This piece carries a hand water pump on a wooden counter and joins it to the drop pipe. Heights are from the counter, distances from the pump's vertical axis.
- Pipe: 1-1/4 NPT male, 35 mm bore, from below on the axis.
- A 4 mm leather disc, 89 mm across, lies on top at 103 mm. The pump body clamps it outside radius 38. The body's foot comes down to 101.4 mm around an 89.4 mm recess.
- The disc's tongue, radius 26, shuts the inlet. An 18 mm washer and screw head hang 5.6 mm below it.
- Two 3/8-16 UNC bolts, 60 mm left and right, reach down to 86 mm and pull 0.8 kN each.
- Fixed from above. It must hold against a 100 N lift, 401 mm behind the axis.
- A vessel stands in front, from 89 mm out. Footprint within 240 mm square.
- Outdoors; 4,000 a year.

I cast it in grey iron in green sand. One core forms the hollow and two side windows, which save iron and keep the pipe joint in sight. Walls are about 5 mm.

The pipe socket is a 60 mm boss, which leaves 9 mm of iron round a taper thread that wedges outwards. Above it a 34 mm port leads to a raised seat, 46 mm across. A groove parts the seat from the outer land where the leather is clamped. The land's 89 mm spigot centres the body with 0.2 mm all round.

The bolts get tapped bosses, drilled 20 mm deep, so about 14 mm of thread is engaged.

The foot is round, 107 mm in radius, but cut flat at 74 mm in front to clear the vessel. The lift tips it about that edge with 47.5 N m. A rear screw 173 mm away takes about 275 N. The two front screws, only 17 mm from the edge, couldn't do this well alone.

CAD program (FreeCAD, mm):

```python
"""Base."""

from math import cos, radians, sin, tan
import FreeCAD as App
import Part
from FreeCAD import Vector

INCH = 25.4
UNC_3_8 = (3 / 8 * INCH, INCH / 16)
PIPE_D, NPT_PITCH, NPT_TAPER = 42.2, INCH / 11.5, 1 / 16
NPT_E1 = 40.218
NPT_HEIGHT = 0.8 * NPT_PITCH
NPT_L = 19
NPT = (round(NPT_E1 + NPT_HEIGHT - NPT_TAPER * NPT_L, 1), NPT_PITCH)  # cut on the taper, drawn plain at its small end's major diameter
BASE_H, FOOT_R, FOOT_T, WALL = 100, 107, 7, 4.5
SKIRT = [(0, 0), (93, 0), (90, 14, 4), (81, 22, 20), (72, 82, 15), (52.5, 91.5, 7), (52, BASE_H), (0, BASE_H)]
LEG_W, WINDOW_Z, WINDOW_TOP, WINDOW_Y = 40, 18, 73, 30
BOLT_X, BOSS_R, BOSS_FLARE = 60, 12, 10
BOLTS = [(BOLT_X, 0), (-BOLT_X, 0)]
BOLT_TAP, BOLT_DRILL, TAP_DRILL = 17, 20, 8
PIPE_Z, PIPE_BOSS_R, PIPE_DEPTH, PORT_D = 67, 30, 22, 34
HOLLOW = [(0, 0), (90, 0), (86.5, 9, 4), (76, 19, 20), (67.5, 78.5, 11), (48, 89, 8), (41, 94, 4), (PIPE_BOSS_R + 1, 94, 4), (PIPE_BOSS_R, PIPE_Z, 2), (0, PIPE_Z)]
FRONT_Y, FRONT_LEAN, FOOT_FRONT, FOOT_TAPER = 68, 11, 74, 12  # flat front under the spout
MOUNT_R, MOUNT_ANGLES = 99, (270, 35, 145)  # one screw behind the leg; two at the front corners
MOUNT_D, MOUNT_SINK = 6.6, 11  # for 6 mm countersunk wood screws to DIN 7997
MOUNTS = [(MOUNT_R * cos(radians(angle)), MOUNT_R * sin(radians(angle))) for angle in MOUNT_ANGLES]
SPIGOT_D, SPIGOT_H, SEAT_R, LAND_R = 89, 3, 23, 36  # valve seat and gasket land
SEAT_GROOVE = [(LAND_R - 2, BASE_H + 0.5, 3), (SEAT_R + 2, BASE_H + 0.5, 3)]
SEAT_Z = BASE_H + SPIGOT_H

X, Y, Z = Vector(1, 0, 0), Vector(0, 1, 0), Vector(0, 0, 1)


def rounding(before, corner, after, radius):
    """Start, middle and end of the arc that rounds a corner."""
    back = (before - corner).normalize()
    ahead = (after - corner).normalize()
    half = back.getAngle(ahead) / 2
    inward = (back + ahead).normalize()
    return [
        corner + back * (radius / tan(half)),
        corner + inward * (radius / sin(half) - radius),
        corner + ahead * (radius / tan(half)),
    ]


def outline(corners, across):
    """An upright face through corners (u, v) or (u, v, fillet radius), u along across and v along z."""
    points = [across * c[0] + Z * c[1] for c in corners]
    stops = []
    for i, corner in enumerate(corners):
        if len(corner) == 3:
            stops.append(rounding(points[i - 1], points[i], points[(i + 1) % len(points)], corner[2]))
        else:
            stops.append([points[i]])
    edges = []
    for stop, following in zip(stops, stops[1:] + stops[:1]):
        if len(stop) == 3:
            edges.append(Part.Arc(*stop).toShape())
        edges.append(Part.LineSegment(stop[-1], following[0]).toShape())
    return Part.Face(Part.Wire(edges))


def turned(corners):
    """The outline revolved about z."""
    return outline(corners, Y).revolve(Vector(0, 0, 0), Z, 360)


def front_room(y):
    """The space in front of the leaning front plane."""
    room = Part.makeBox(400, 200, 400, Vector(-200, 0, -200))
    return room.rotated(Vector(0, 0, 0), X, FRONT_LEAN).translated(Vector(0, y, 0))


def front_face(body):
    """The face of body that lies farthest to the front."""
    return max(body.Faces, key=lambda f: f.CenterOfMass.y)


def new_edges(body, *parts):
    """The edges of body that lie on no edge of the parts it was made from."""
    old = Part.makeCompound([edge for part in parts for edge in part.Edges])
    return [
        edge for edge in body.Edges
        if old.distToShape(Part.Vertex(edge.valueAt((edge.FirstParameter + edge.LastParameter) / 2)))[0] > 1e-3
    ]


def foot_outline(z):
    """The outline of the drafted foot at height z."""
    inset = z * tan(radians(3))
    foot_r, foot_front = FOOT_R - inset, FOOT_FRONT - inset
    side_x, side_y = foot_r * cos(radians(FOOT_TAPER)), foot_r * sin(radians(FOOT_TAPER))
    corner_x = side_x - (foot_front - side_y) * tan(radians(FOOT_TAPER))
    left, right = Vector(-side_x, side_y, z), Vector(side_x, side_y, z)
    left_corner, right_corner = Vector(-corner_x, foot_front, z), Vector(corner_x, foot_front, z)
    right_round = rounding(right, right_corner, left_corner, 18 - inset)
    left_round = rounding(right_corner, left_corner, left, 18 - inset)
    curves = [
        Part.Arc(left, Vector(0, -foot_r, z), right),
        Part.LineSegment(right, right_round[0]),
        Part.Arc(*right_round),
        Part.LineSegment(right_round[-1], left_round[0]),
        Part.Arc(*left_round),
        Part.LineSegment(left_round[-1], left),
    ]
    return Part.Wire([curve.toShape() for curve in curves])


def base_outside():
    """The base before it is cored out."""
    foot = Part.makeLoft([foot_outline(0), foot_outline(FOOT_T)], True, True)
    foot_top = max(foot.Faces, key=lambda f: f.CenterOfMass.z)
    foot = foot.makeFillet(2.5, foot_top.Edges)

    base = turned(SKIRT).cut(front_room(FRONT_Y))
    base = base.makeFillet(4, [e for e in front_face(base).Edges if 1 < e.CenterOfMass.z < 95])
    left_boss = Part.makeLoft([
        Part.Wire(Part.makeCircle(BOSS_R + BOSS_FLARE, Vector(BOSS_FLARE - BOLT_X, 0, WINDOW_TOP))),
        Part.Wire(Part.makeCircle(BOSS_R, Vector(-BOLT_X, 0, BASE_H))),
    ], True)
    for angle in (180, 0):  # bolt bosses, turned so that their seams lie inside the skirt
        boss = left_boss.rotated(Vector(0, 0, 0), Z, angle)
        joined = base.fuse(boss).removeSplitter()
        base = joined.makeFillet(5, [e for e in new_edges(joined, base, boss) if e.CenterOfMass.z < BASE_H - 0.1])
    joined = base.fuse(foot).removeSplitter()
    return joined.makeFillet(2.5, new_edges(joined, base, foot))


def base_hollow():
    """The room under the base, round the pipe boss and the bolt bosses."""
    hollow = turned(HOLLOW).cut(front_room(FRONT_Y - WALL))
    hollow = hollow.makeFillet(2.5, [e for e in front_face(hollow).Edges if e.CenterOfMass.z > 0.1])
    for x, y in BOLTS:
        hollow = hollow.cut(Part.makeCone(9.5, 11, 20, Vector(x, y, WINDOW_TOP + 2)))
    return hollow


def base_windows():
    far = FOOT_R + 10
    from_behind = outline([(LEG_W / 2 + 2, WINDOW_Z, 26), (far, WINDOW_Z), (far, WINDOW_TOP), (LEG_W / 2 - 1, WINDOW_TOP, 16)], X)
    from_side = outline([(-far, WINDOW_Z), (WINDOW_Y, WINDOW_Z, 22), (WINDOW_Y, WINDOW_TOP, 22), (-far, WINDOW_TOP)], Y)
    window = (
        from_behind.translated(Y * -far).extrude(Y * (2 * far))
        .common(from_side.translated(X * -far).extrude(X * (2 * far)))
        .cut(Part.makeCylinder(PORT_D, BASE_H))  # spares the pipe boss
        .removeSplitter()
    )
    return window.fuse(window.mirror(Vector(0, 0, 0), X))


def base_shell():
    cored = base_outside().cut(base_hollow())
    windows = base_windows()
    opened = cored.cut(windows).removeSplitter()
    return opened.makeFillet(1.8, new_edges(opened, cored, windows))


base = base_shell().fuse(
    turned([(0, BASE_H), (SPIGOT_D / 2, BASE_H), (SPIGOT_D / 2, SEAT_Z), (LAND_R, SEAT_Z), *SEAT_GROOVE, (SEAT_R, SEAT_Z), (0, SEAT_Z)])
).removeSplitter()

pipe_end = Vector(0, 0, PIPE_Z)
base = (
    base.cut(Part.makeCylinder(NPT[0] / 2, PIPE_DEPTH, pipe_end))
    .cut(Part.makeCone(PIPE_D / 2, PIPE_D / 2 - 2, 2, pipe_end))
    .cut(Part.makeCylinder(PORT_D / 2, BASE_H, pipe_end))
)

for x, y in BOLTS:
    base = base.cut(Part.makeCylinder(UNC_3_8[0] / 2, BOLT_TAP, Vector(x, y, BASE_H - BOLT_TAP)))
    base = base.cut(Part.makeCylinder(TAP_DRILL / 2, BOLT_DRILL, Vector(x, y, BASE_H - BOLT_DRILL)))

# countersunk screw hole, with room for the head above it
screw = turned([
    (0, -2 * FOOT_T),
    (MOUNT_D / 2, -2 * FOOT_T),
    (MOUNT_D / 2, -(MOUNT_SINK - MOUNT_D) / 2),
    (MOUNT_SINK / 2, 0),
    (MOUNT_SINK / 2, FOOT_T),
    (0, FOOT_T),
])
for x, y in MOUNTS:
    base = base.cut(screw.translated(Vector(x, y, FOOT_T)))

result = base
Part.show(result)
```
